- Closes the outer side of the left hip drive against fingers and knocks, and lets heat out.
- Datum: hip axis at the inner face of a 12 mm link plate. X down the thigh, Y rearward, Z outward.
- Plate outline: R62.5 at X 0 and R55 at X 232.5, joined by tangents. A 1 mm foam gasket lies on its edge.
- Six M3 screws come through the plate to Z 17, at X/Y 38/±54, 178/±49.5 and 263/±37.
- Highest point beneath: Z 61.3, at X 0, Y ±39. Closest to the wall: the drive's round housing, radius 59.5 mm about the hip axis, up to Z 21. Closest to the rounded edge: a circuit board's corner at X 142, Y -47, Z 57.6.
- Front wall: two M6 push buttons, 16 mm apart, about X 60, Z 26. Rear wall: M15 socket at X 200, Z 39. Top end: M12 cable gland at Z 32, 10° rearward, tipped 15° outward.
- Brake lever tip: radius 50 to 56 mm, 5 mm wide, up to Z 51.5. It rests 115° from X toward the rear, and swings to 125°. A finger must reach it; knocks must not.
- Leads run along both walls. 60 a year.

Sixty curved shells a year, with ports on three sides, suit printing in PA12: no mould, and the side openings cost nothing.

- The walls are 2.5 mm, and clear the housing by 0.5 mm. The 2 mm roof starts at Z 62, 0.7 mm over the highest screw head, and a 22 mm radius rounds the outer edge, which clears the board's corner by 0.6 mm.
- Six 11 mm bosses take M3 inserts. Their feet land on the plate while the rim stops 0.7 mm above it, so the gasket is squeezed by 0.3 mm and no more.
- The socket and gland need flat faces on curved walls, so each gets a 3.5 mm thick seat, flat on both sides.
- A 38 mm wide well, open below, leaves the lever's tip about 4 mm under the surrounding surface.
- Nine slots, 20 × 2 mm, let air through but no finger.
- Small bridges inside, two in front and three behind, take cable ties for the leads.

CAD program (build123d, mm):

```python
"""Thigh cover left."""

import math
from build123d import *

LEFT, RIGHT = 1, -1
SIDES = {LEFT: "left", RIGHT: "right"}
LINK_T, LINK_LENGTH = 12, 350
TOP_R, END_R = 62.5, 55
END_X = LINK_LENGTH - TOP_R - END_R
TAPER = math.asin((TOP_R - END_R) / END_X)
COVER_TOP, COVER_EDGE_R, COVER_WALL, COVER_CROWN = LINK_T + 52, 22, 2.5, 2
GASKET_GAP = 0.7
COVER_SCREWS = [(x, s * y) for x, y in ((38, 54), (178, 49.5), (263, 37)) for s in SIDES]
KEY_X = 60
KEY_Z = 26
KEYS = [(-8, 0), (8, 0)]
VENT_X, VENT_Z, VENT_PITCH, VENTS = 165, 32, 7.5, 9
SOCKET_X, SOCKET_Z, PORT_WALL = 200, 39, 3.5
SOCKET_D = 15
GLAND_BACK, GLAND_OUT, GLAND_Z = 10, 15, 32
GLAND_D = 12
WELL_R, WELL_W, WELL_Z, WELL_WALL = 48.5, 38, 44.5, 2  # the finger well of the brake's lever
BUS_TIES, KEY_TIES, TIE_Z, TIE_HEIGHT = (30, 95, 160), (92, 124), 36, 3
LEVER_AT = 120
UP, DOWN = (Align.CENTER, Align.CENTER, Align.MIN), (Align.CENTER, Align.CENTER, Align.MAX)


def polar(r, angle):
    return r * math.cos(math.radians(angle)), r * math.sin(math.radians(angle))


def above(z):
    return Plane.XY.offset(z)


def on_top(z, points):
    return [Pos(x, y, z) for x, y in points]


def from_below(z, points):
    return [Pos(x, y, z) * Rot(180, 0, 0) for x, y in points]


def lifted(places, by):
    return [p * Pos(0, 0, by) for p in places]


def holes(places, d, depth, counterbore=None, countersink=None):
    """Holes into the piece under way, down from each place."""
    with Locations(*places):
        Cylinder(d / 2, depth, align=DOWN, mode=Mode.SUBTRACT)
        if counterbore:
            Cylinder(counterbore[0] / 2, counterbore[1], align=DOWN, mode=Mode.SUBTRACT)
        if countersink:
            Cone(d / 2, countersink / 2, (countersink - d) / 2, align=DOWN, mode=Mode.SUBTRACT)


def two_circles(r0, r1, apart, z=0):
    """Two circles on X, joined by their tangents."""
    lean = 90 - math.degrees(math.asin((r0 - r1) / apart))
    (ax, ay), (bx, by) = polar(r0, lean), polar(r1, lean)
    with BuildSketch(above(z)) as sketch:
        with BuildLine():
            ThreePointArc((ax, ay), (-r0, 0), (ax, -ay))
            Line((ax, -ay), (apart + bx, -by))
            ThreePointArc((apart + bx, -by), (apart + r1, 0), (apart + bx, by))
            Line((apart + bx, by), (ax, ay))
        make_face()
    return sketch.sketch


def panel(x0, x1, y0, y1, r=0, mode=Mode.ADD):
    """A rectangle between these limits in the sketch under way."""
    with Locations(((x0 + x1) / 2, (y0 + y1) / 2)):
        if r:
            RectangleRounded(abs(x1 - x0), abs(y1 - y0), r, mode=mode)
        else:
            Rectangle(abs(x1 - x0), abs(y1 - y0), mode=mode)


def cover_wall(x, z, side):
    """A place on the cover's straight wall toward that side of Y, with X down the link."""
    y = (TOP_R - x * math.sin(TAPER)) / math.cos(TAPER)
    return Location(Plane((x, side * y, z), (math.cos(TAPER), -side * math.sin(TAPER), 0), (math.sin(TAPER), side * math.cos(TAPER), 0)))


def tie_bridge(x, side):
    return cover_wall(x, TIE_Z, side) * Pos(0, 0, -COVER_WALL)


def gland_place(side):
    """Where the hip cable enters: just behind the cover's top, tipped outward so that the cable passes the frame's arm above the hip."""
    x, y = polar(1, 180 - side * GLAND_BACK)
    flat, out = polar(1, GLAND_OUT)
    return Location(Plane((TOP_R * x, TOP_R * y, GLAND_Z), (side * y, -side * x, 0), (flat * x, flat * y, out)))


knee = False
side = LEFT

rim, well = LINK_T + GASKET_GAP, above(WELL_Z).rotated((0, 0, LEVER_AT))
ports = [(cover_wall(SOCKET_X, SOCKET_Z, 1), SOCKET_D)] + [(gland_place(LEFT), GLAND_D)] * (not knee)
with BuildPart() as room:
    extrude(two_circles(TOP_R - COVER_WALL, END_R - COVER_WALL, END_X), COVER_TOP - COVER_CROWN)
    fillet(room.edges().group_by(Axis.Z)[-1], COVER_EDGE_R - COVER_CROWN)
    with BuildSketch(well):
        panel(WELL_R - WELL_WALL, TOP_R, -WELL_W / 2 - WELL_WALL, WELL_W / 2 + WELL_WALL, 3)
    extrude(amount=COVER_TOP, mode=Mode.SUBTRACT)
with BuildPart() as cover:
    extrude(two_circles(TOP_R, END_R, END_X, rim), COVER_TOP - rim)
    fillet(cover.edges().group_by(Axis.Z)[-1], COVER_EDGE_R)
    add(room.part, mode=Mode.SUBTRACT)
    with Locations(*on_top(rim, COVER_SCREWS)):
        Cylinder(5.5, 10, align=UP)
        Cylinder(4, GASKET_GAP, align=DOWN)
    holes(from_below(LINK_T, COVER_SCREWS), 4, 8)
    with BuildSketch(cover_wall(VENT_X, VENT_Z, -1)):  # vents
        with GridLocations(VENT_PITCH, 0, VENTS, 1):
            SlotOverall(20, 2, rotation=90)
    extrude(amount=4, both=True, mode=Mode.SUBTRACT)
    holes([cover_wall(KEY_X, KEY_Z, -1) * p for p in on_top(1, KEYS)], 6.3, 5)
    with BuildSketch(well):  # the brake's lever lies sunk in a finger well, where nothing knocks it
        panel(WELL_R, TOP_R + 5, -WELL_W / 2, WELL_W / 2, 2)
    extrude(amount=COVER_TOP, mode=Mode.SUBTRACT)
    for port, d in ports:  # flat seats for the socket, the gland and their nuts
        with Locations(port):
            Cylinder(d / 2 + 3.5, PORT_WALL, align=DOWN)
        holes(lifted([port], 4), d + 0.3, 12, counterbore=(d + 5, 4))
        holes(lifted([port], -PORT_WALL), d + 6, 4)
    with Locations(*[tie_bridge(x, -1) for x in KEY_TIES], *[tie_bridge(x, 1) for x in BUS_TIES if not knee]):
        Box(8, 4, TIE_HEIGHT, align=DOWN)
        with Locations((0, 0, 0.2)):
            Box(4, 6, TIE_HEIGHT / 2 + 0.2, align=DOWN, mode=Mode.SUBTRACT)
    if side == RIGHT:
        mirror(about=Plane.XZ, mode=Mode.REPLACE)

result = cover.part
```
